- Carries a customer's jaw and slides 5.4 mm along X in a rail.
- Datum: X from the post's centre, outward; Z from the ball rows, toward the tip; mm.
- Jaw: post 8×10 (X, Y), tip at Z 24.8, standing 20 clear; M4 along X, 5 and 14 from the tip.
- Rail: channel 11.6 wide, floor at Z −3.0, top at Z 2.3. Two rows of six 2.5 balls at Y ±5.4, fed from the outer end, roll half the finger's travel.
- Drive: a 4.47 ball knob from below at X −1.85, Z −0.3 to 0, top at 1.5.
- Ends: 0.4 plates close both. The twin finger's limit is X −11.95; fully open, the rail ends at X 7.65.
- Tip: 117 N along X, 147 N pull; 2.65 N m roll.
- 60,000 a year.

The balls set the length of the base. Six need 15 mm and roll 2.7 mm, so an 18 mm base leaves 3.0 mm free and no return path is needed. It reaches 11.15 mm inward and 6.85 mm outward. With the plates on, 0.4 mm remains at each limit.

Stainless 420 is moulded with its holes cored, then hardened to bear the balls and ground. Each side has a raceway with two R1.3 flanks, and funnels at the outer end take the balls.

The knob works in a 4.5 mm pocket, 5 mm deep, which leaves 1.75 mm of wall to the raceway's root. A 3 mm blind hole beside it thins the base for moulding.

The post is weakest at the lower M4 hole: 117 × 14 / 64 = 26 MPa. An R0.8 fillet joins it to the base.

The model, in CadQuery:

```python
"""Finger. Here Z starts at the base's underside, 2.4 below the ball rows; X is the brief's."""

import math
import cadquery as cq

M4 = (4, 0.7, 3.3)
LEAD_IN = 0.3  # chamfer at the mouths of holes
FLOOR_R = 0.6  # at the bottom of pockets in hardened pieces
BODY_L = 52.8
SHAFT_X = 13
KNOB_OUT = 2.5  # open, the knob stands so far outside the shaft that its lever turns on
CHANNEL_W = 11.6
RAIL_FLOOR = 4.2
GAP_SHUT, FINGER_STROKE = 16.3, 5  # as rated
OVERTRAVEL = 0.2  # each finger runs so far past both rated ends, and so reaches them with play and tolerances
POST_T, FINGER_W, POST_L, POST_ROOT_R, FINGER_EDGE_R, FINGER_SIDE_R = 8, 10, 20, 0.8, 0.6, 0.4
BASE_IN, BASE_OUT, BASE_H, BASE_LIFT = 11.15, 6.85, 7.2, 0.6  # the base's ends from the post's middle; its height; its gap to the rail's floor
JAW_HOLE_TIP, JAW_HOLE_PITCH = 5, 9  # M4 x 0.7 for the user's jaws
POCKET_D, POCKET_DEPTH = 4.5, 5
FINGER_CORE_X, FINGER_CORE_D = -7.7, 3  # keeps the base thin enough to mould
BALL_D = 2.5
RACE_PLAY = 0.003
RACE_H = 7.2  # the balls' centres above the rail's back
RACE_R, RACE_ROOT_R, RACE_DEPTH = 1.3, 0.5, 1.4  # a raceway's flanks (0.52 of the ball), its grease groove, and that groove's floor from the ball's centre
FUNNEL_D, FUNNEL_ANGLE = 3.3, 30  # leads the balls into the raceways' ends
FINGER_TRAVEL = FINGER_STROKE + 2 * OVERTRAVEL
KNOB_IN = FINGER_TRAVEL - KNOB_OUT
KNOB_X = SHAFT_X - KNOB_IN
FINGER_X, FINGER_Z, FINGER_H = (GAP_SHUT + POST_T) / 2 - OVERTRAVEL, BODY_L + RAIL_FLOOR + BASE_LIFT, BASE_H + POST_L
POCKET_X = KNOB_X - FINGER_X
JAW_HOLES = [FINGER_H - JAW_HOLE_TIP, FINGER_H - JAW_HOLE_TIP - JAW_HOLE_PITCH]
RACE_Y, RACE_Z = (CHANNEL_W + FINGER_W) / 4, BODY_L + RACE_H
FINGER_RACE_H = RACE_Z - FINGER_Z
RACE_SHIFT = (RACE_R - BALL_D / 2 - RACE_PLAY) * math.sqrt(0.5)  # a flank's centre from the ball's, both ways


def plain_hole(part, plane, points, d, depth, lead_in=LEAD_IN):
    """A hole with a chamfered mouth at each of the plane's points."""
    return part.copyWorkplane(cq.Workplane(plane)).pushPoints(points).cskHole(d, d + 2 * lead_in, 90, depth)


def raceways(height, outward, length):
    """Two raceways, with their roots outside the ball rows (outward = 1) or between them (-1)."""

    def rod(y, z, r):
        return cq.Workplane("YZ").moveTo(y, z).circle(r).extrude(length, both=True)

    # Two arcs cradle each ball at 45 degrees: the full grip puts 2,400 MPa under the end ball, where a race bears 3,900 at 55 HRC and 3,400 at 48.
    upper, lower = [rod(RACE_Y - outward * RACE_SHIFT, height + rise * RACE_SHIFT, RACE_R) for rise in (1, -1)]
    groove = rod(RACE_Y + outward * (RACE_DEPTH - RACE_ROOT_R), height, RACE_ROOT_R)
    return upper.intersect(lower).union(groove).mirror("XZ", union=True)


def funnel(x, y, z):
    """A cone round a ball row, which narrows into the end face at x."""
    throat = BALL_D / 4
    height = (FUNNEL_D / 2 - throat) / math.tan(math.radians(FUNNEL_ANGLE))
    return cq.Workplane(obj=cq.Solid.makeCone(FUNNEL_D / 2, throat, height, cq.Vector(x, y, z), cq.Vector(-x, 0, 0)))


# The finger from the side: base and post.
finger = (
    cq.Workplane("XZ")
    .polyline([
        (-BASE_IN, 0),
        (BASE_OUT, 0),
        (BASE_OUT, BASE_H),
        (POST_T / 2, BASE_H),
        (POST_T / 2, FINGER_H),
        (-POST_T / 2, FINGER_H),
        (-POST_T / 2, BASE_H),
        (-BASE_IN, BASE_H),
    ])
    .close()
    .extrude(FINGER_W / 2, both=True)
)
finger = (
    finger.edges("|Y")
    .edges(cq.selectors.BoxSelector((-POST_T / 2 - 1, -1, BASE_H - 1), (POST_T / 2 + 1, 1, BASE_H + 1)))
    .fillet(POST_ROOT_R)
)
finger = finger.edges("|Y and (<X or >X or >Z) and (not <Z)").fillet(FINGER_EDGE_R)
finger = finger.faces("<Y or >Y").edges().fillet(FINGER_SIDE_R)

finger = finger.cut(raceways(FINGER_RACE_H, -1, BASE_IN + BASE_OUT))
for side in (1, -1):
    finger = finger.cut(funnel(BASE_OUT, side * RACE_Y, FINGER_RACE_H))

underside = cq.Plane(origin=(0, 0, 0), xDir=(1, 0, 0), normal=(0, 0, -1))
finger = plain_hole(finger, underside, [(POCKET_X, 0)], POCKET_D, POCKET_DEPTH)  # takes the lever's knob
finger = plain_hole(finger, underside, [(FINGER_CORE_X, 0)], FINGER_CORE_D, POCKET_DEPTH)
finger = (
    finger.edges("%CIRCLE")
    .edges(cq.selectors.BoxSelector((-BASE_IN, -1, POCKET_DEPTH - 0.01), (BASE_OUT, 1, POCKET_DEPTH + 0.01)))
    .fillet(FLOOR_R)
)

for side in (1, -1):
    post_face = cq.Plane(origin=(side * POST_T / 2, 0, 0), xDir=(0, side, 0), normal=(side, 0, 0))
    finger = plain_hole(finger, post_face, [(0, z) for z in JAW_HOLES], M4[0], POST_T / 2)

result = finger
```
